Please design a cover for the outer end of a shuttle wheel. It keeps dirt from the bearing and lets people see from a distance whether the wheel turns.

The wheel's face is a flat-bottomed dish, 7 deep and 108 mm in diameter at its floor; take the floor as zero. In its middle is a bore of 51.96 mm. The bearing's outer face lies 4 below the floor. A fixed washer, 32 in diameter, stands 2.4 above the floor and must not touch the turning cover. The cover may rise 14 above the floor.

It turns at up to 210 rpm and carries no load. Mechanics must get it off without drilling the wheel. Quantity: 800 a year.

A plain disc would close the bore but hide the rotation, so the cap is a 66 mm disc with three raised spokes, 18 wide, reaching 53 mm from the centre. They stand 10 above the floor, and their top edges are rounded to 3 mm.

It is 6061. The spigot is turned first; the piece is then held by it to mill the spokes. A moulded cap would need a tool for 800 pieces a year.

The spigot is 52.05 in diameter, 0.09 over the bore, and presses in without screws. It is 3.5 long, so it stops 0.5 short of the bearing. A 36 mm recess, reaching 3 above the floor, clears the fixed washer by 0.6 axially and 2 all round.

The cap seats only inside a 60 mm circle. Outside it the underside is relieved by 1.5 mm, so a lever fits under a spoke.

The part in FreeCAD (millimetres):

```python
"""Aisle cap."""

import math

import FreeCAD as App
import Part
from FreeCAD import Vector

TYRE_T = 6
AISLE_D = 140
RIM_W = 7
DISH_SLOPE = 3
CAP_D, CAP_T, CAP_RING_D, CAP_RING_W, CAP_RING_DEPTH = 66, 6, 18, 1.6, 0.5
SPOKE_W, SPOKE_H, SPOKE_FROM, SPOKE_ROUND, SPOKE_FILLET = 18, 10, 13, 3, 5
CAP_SPIGOT, CAP_BORE, CAP_RECESS, CAP_PRESS, CAP_SEAT_D, CAP_RELIEF = 3.5, 36, 3, 0.09, 60, 1.5
WHEEL_BEARING = (25, 52, 15)
HUB_BORE = WHEEL_BEARING[1] - 0.04  # the wheel's bore, tight on the bearing, whose outer ring turns in aluminium that runs warm


def upright(shape):
    return [e for e in shape.Edges if e.BoundBox.ZLength > 1]


def spokes(d, z, height):
    tip = d / 2 - TYRE_T - RIM_W - DISH_SLOPE - 1
    spoke = Part.makeBox(tip - SPOKE_FROM, SPOKE_W, height, Vector(SPOKE_FROM, -SPOKE_W / 2, z))
    spoke = spoke.makeFillet(8, [e for e in upright(spoke) if e.CenterOfMass.x < SPOKE_FROM + 0.01])
    spoke = spoke.makeFillet(4, [e for e in upright(spoke) if e.CenterOfMass.x > tip - 0.01])
    return [spoke.rotated(Vector(0, 0, 0), Vector(0, 0, 1), angle) for angle in (0, 120, 240)]


def cap_star(d):
    star = Part.makeCylinder(CAP_D / 2, CAP_T).multiFuse(spokes(d, 0, CAP_T)).removeSplitter()
    corners = [e for e in upright(star) if abs(math.hypot(e.CenterOfMass.x, e.CenterOfMass.y) - CAP_D / 2) < 0.01]
    return star.makeFillet(SPOKE_FILLET, corners)


def cap_spigot():
    r = (HUB_BORE + CAP_PRESS) / 2
    lead = Part.makeCone(r - 0.5, r, 0.5, Vector(0, 0, -CAP_SPIGOT))
    return lead.fuse(Part.makeCylinder(r, CAP_SPIGOT - 0.5, Vector(0, 0, 0.5 - CAP_SPIGOT)))


def cap_back(rim):
    seat = Part.makeCone(CAP_SEAT_D / 2, CAP_SEAT_D / 2 + CAP_RELIEF, CAP_RELIEF)
    return Part.makeCylinder(rim, CAP_RELIEF).cut(seat)


def wheel_cap(d):
    """Pressed into the hub against a forked anvil behind it, and levered out under its spokes. z = 0 lies on the floor of the dish."""
    cap = cap_star(d).multiFuse(spokes(d, CAP_T, SPOKE_H - CAP_T)).removeSplitter()
    cap = cap.makeFillet(SPOKE_ROUND, [e for e in cap.Edges if e.CenterOfMass.z > SPOKE_H - 0.01])
    cap = cap.cut(cap_back(d / 2))
    cap = cap.fuse(cap_spigot()).removeSplitter()
    cap = cap.cut(Part.makeCylinder(CAP_BORE / 2, CAP_SPIGOT + CAP_RECESS, Vector(0, 0, -CAP_SPIGOT)))
    floor = Vector(0, 0, CAP_T - CAP_RING_DEPTH)
    ring = Part.makeCylinder((CAP_RING_D + CAP_RING_W) / 2, CAP_RING_DEPTH, floor)
    ring = ring.cut(Part.makeCylinder((CAP_RING_D - CAP_RING_W) / 2, CAP_RING_DEPTH, floor))
    return cap.cut(ring).removeSplitter()


def make_aisle_cap():
    return wheel_cap(AISLE_D)


result = make_aisle_cap()
Part.show(result)
```
